We need the anchor that holds a stock prosthetic finger in a printed nylon socket. Take the plane where the finger seats as datum, and measure toward the hand.

The finger ends in a 5.8 mm square tenon, 7.5 mm long, with 1.5 mm corners and a 0.5 mm root radius. Beside it, on the back and palm sides, stand two shoulders, 8.4 mm over both and 5.8 mm wide. An 8-32 flat-head screw, 82°, head 7.9 mm, length 9.5 mm, pulls the tenon in from the hand's side with up to 1.7 kN. Its head must end flush, no more than 12 mm from the datum.

The finger brings 7.1 N m toward the back. Nylon stands little pressure, so spread it: back and palm sides are free to 23 mm from the datum and 12 mm off the axis, but inside the socket's skin, which stands only 6.9 mm off the axis at 5 mm, 9 at 7.3 and 10.6 at 10.8, and outside a stump 13 mm across at 10 mm and 18.5 at 20. The collar is 10.8 × 11.2 mm. Sweat. 300 a year.

The seat decides the material. One shoulder takes the bending at an arm of 3.86 mm: 7130 / 3.86 = 1.85 kN on 3.9 mm², or 475 MPa. Ordinary 316 would crush. I mill the piece from 17-4PH and age it to H900, with a proof stress of 1170 MPa.

The box is 8.8 mm square, which fits the collar and leaves walls of 1.49 mm. Its pocket is 7.8 mm deep, so the tenon's foot hangs 0.3 mm clear and the shoulders seat first. A 0.6 mm lead-in clears the tenon's root. The countersunk floor is 2.4 mm thick.

Two tabs, 5.4 mm wide, carry the moment into the nylon. They stand on haunches that run straight out of the box, so their pull meets no sharp bend. They reach 20.2 mm from the seat. They are bonded in with epoxy, which runs through three 1.4 mm holes in each and locks them. Box, haunches and tabs are one outline, cut from the side.

The part in CadQuery (millimetres):

```python
"""Mount.

The origin lies on the finger's hinge axis. The seat, which is the datum, is at x = -8.2, and the hand lies toward -x.
+y is the palm side; the tenon's axis runs at y = -1.3.
"""

import cadquery as cq

TONGUE = 5.8
BACK_Y = -5.5
SHANK_DEPTH = 8.4
BOX_X, BOX_FLOOR_X = -8.2, -16  # mouth and floor of the mount's box
TENON = TONGUE
CUTTER_R = 2.1  # inside corners left by a 4 mm end mill
SHANK_Y = BACK_Y + SHANK_DEPTH / 2
MOUNT_SIDE, MOUNT_R = 11.4, 1.5
MOUNT_T, PLATE_T, PLATE_ROOT_R = 2.4, 0.8, 1.1  # the box's floor, and the plate round the box
BOX_SIDE = 8.8  # its mouth stops on a ledge in the collar
BOX_LEAD_IN = 0.6  # it clears the root of the tenon
TENON_PLAY, BOX_R = 0.03, 1.1  # thread lock fills the play; a tap on the loosened screw drives the tenon out
MOUNT_BACK_X = BOX_FLOOR_X - MOUNT_T
TAB = [(-13.2, BOX_SIDE / 2), (-18, 9.1), (-28.4, 10.4), (-28.4, 9.6), (MOUNT_BACK_X, 7.4)]
TAB_KNEE_R = 5
TAB_WIDTH, TAB_END_R, TAB_HOLE_D = 5.4, 2, 1.4
TAB_HOLES = (-22.4, -24.6, -26.8)
MOUNT_HEAD_D, SINK_ANGLE = 7.9, 82
MOUNT_HOLE_D = 4.4


def symmetric_outline(half, fillets):
    """Close half an outline with its mirror image in y, and round the given corners on both sides."""
    outline = cq.Sketch().polygon([*half, *[(x, -y) for x, y in reversed(half)], half[0]])
    for (x, y), radius in fillets:
        for side in (-1, 1):
            corner = cq.selectors.NearestToPointSelector((x, side * y, 0))
            outline = outline.vertices(corner).fillet(radius).reset()
    return outline


def mount_outline():
    """Box and tabs seen along z; y is taken from the mount's middle."""
    half = [(BOX_X, BOX_SIDE / 2), *TAB]
    return symmetric_outline(half, ((TAB[0], CUTTER_R), (TAB[1], TAB_KNEE_R), (TAB[-1], CUTTER_R)))


def box_outline():
    """Box and plate seen along z, as for mount_outline."""
    plate_x = MOUNT_BACK_X + PLATE_T
    half = [(BOX_X, BOX_SIDE / 2), (plate_x, BOX_SIDE / 2), (plate_x, MOUNT_SIDE / 2), (MOUNT_BACK_X, MOUNT_SIDE / 2)]
    return symmetric_outline(half, ((half[1], PLATE_ROOT_R),))


def box_pocket():
    """The section of the pocket that takes the tenon."""
    return cq.Sketch().rect(TENON + TENON_PLAY, TONGUE + TENON_PLAY).vertices().fillet(BOX_R).reset()


# Tabs with rounded ends and a row of holes
tab_envelope = (
    cq.Workplane("XY")
    .box(BOX_X - TAB[2][0], 40, TAB_WIDTH, centered=(False, True, True))
    .translate((TAB[2][0], 0, 0))
    .edges("|Y and <X")
    .fillet(TAB_END_R)
)
tab_holes = (
    cq.Workplane("XZ")
    .pushPoints([(x, 0) for x in TAB_HOLES])
    .circle(TAB_HOLE_D / 2)
    .extrude(20, both=True)
)
tabs = (
    cq.Workplane("XY")
    .placeSketch(mount_outline())
    .extrude(TAB_WIDTH / 2, both=True)
    .intersect(tab_envelope)
    .cut(tab_holes)
)

box = cq.Workplane("XY").placeSketch(box_outline()).extrude(BOX_SIDE / 2, both=True)
plate = (
    cq.Workplane("YZ", origin=(MOUNT_BACK_X, 0, 0))
    .rect(MOUNT_SIDE, MOUNT_SIDE)
    .extrude(PLATE_T)
    .edges("|X")
    .fillet(MOUNT_R)
)

# Pocket for the tenon
pocket = (
    cq.Workplane("YZ", origin=(BOX_FLOOR_X, 0, 0))
    .placeSketch(box_pocket())
    .extrude(BOX_X - BOX_FLOOR_X)
)

# It lies wholly inside the socket
mount = (
    tabs.union(box)
    .union(plate)
    .cut(pocket)
    .faces(">X")
    .wires(cq.selectors.LengthNthSelector(0))
    .edges()
    .chamfer(BOX_LEAD_IN)
)
back = cq.Workplane(cq.Plane(origin=(MOUNT_BACK_X, 0, 0), xDir=(0, 1, 0), normal=(-1, 0, 0)))
mount = mount.copyWorkplane(back).cskHole(MOUNT_HOLE_D, MOUNT_HEAD_D, SINK_ANGLE, depth=MOUNT_T)

result = mount.translate((0, SHANK_Y, 0))
```
